A gear pinion slides over a motor shaft 24 mm thick and must be held against the shaft's shoulder. Its end face is flush with the shaft's end, where there is an M8 centre thread 19 mm deep. The part passes a clamping force of 16 kN from the screw's 13 mm head to the pinion, and must not bear on the shaft. The pinion's end is solid from its bore to 53 mm diameter, but for an 8 mm wide keyway. It all turns in grease inside a pocket 40 mm wide and 18 mm deep, which the 8 mm high screw head shares. 20 a year.

If the washer touched the shaft, the screw would tighten without clamping the pinion. So a recess 25 mm across and 1 mm deep clears the shaft's end, and only the ring outside it, up to 32 mm across, presses on the pinion.

The force turns the washer like a dish between head and ring. With a lever of about 8.7 mm the bending is 16,000 × 8.7 / π = 44 N m, and over the 6 mm left above the recess that gives about 320 MPa as a mean from hole to rim. A dished ring is stressed most at its hole, and there it is about twice as much, 650 MPa. Mild steel would yield, so I use 42CrMo4, quenched and tempered, which yields at 750 MPa in bar of this size. Soft-annealed bar won't do.

It is 7 mm thick overall. With the head it takes 15 of the pocket's 18 mm. The hole is 9 mm.

Every face is round, so it is turned from bar. Blackening is enough in grease.

The model, in CadQuery:

```python
"""End washer."""

import cadquery as cq

LEAD = 0.3  # lead-in chamfer on each square outer corner
END_WASHER_T = 7
END_WASHER = [(4.5, 1), (12.5, 1), (12.5, 0), (16, 0), (16, END_WASHER_T), (4.5, END_WASHER_T)]

washer = (
    cq.Workplane("XZ")
    .polyline(END_WASHER)
    .close()
    .revolve(360, (0, 0, 0), (0, 1, 0))
)

# every rim but the inside corner of the recess
washer = (
    washer.edges("%CIRCLE")
    .filter(lambda e: e.radius() < 12 or abs(e.Center().z - 1) > 0.5)
    .chamfer(LEAD)
)

result = washer
```
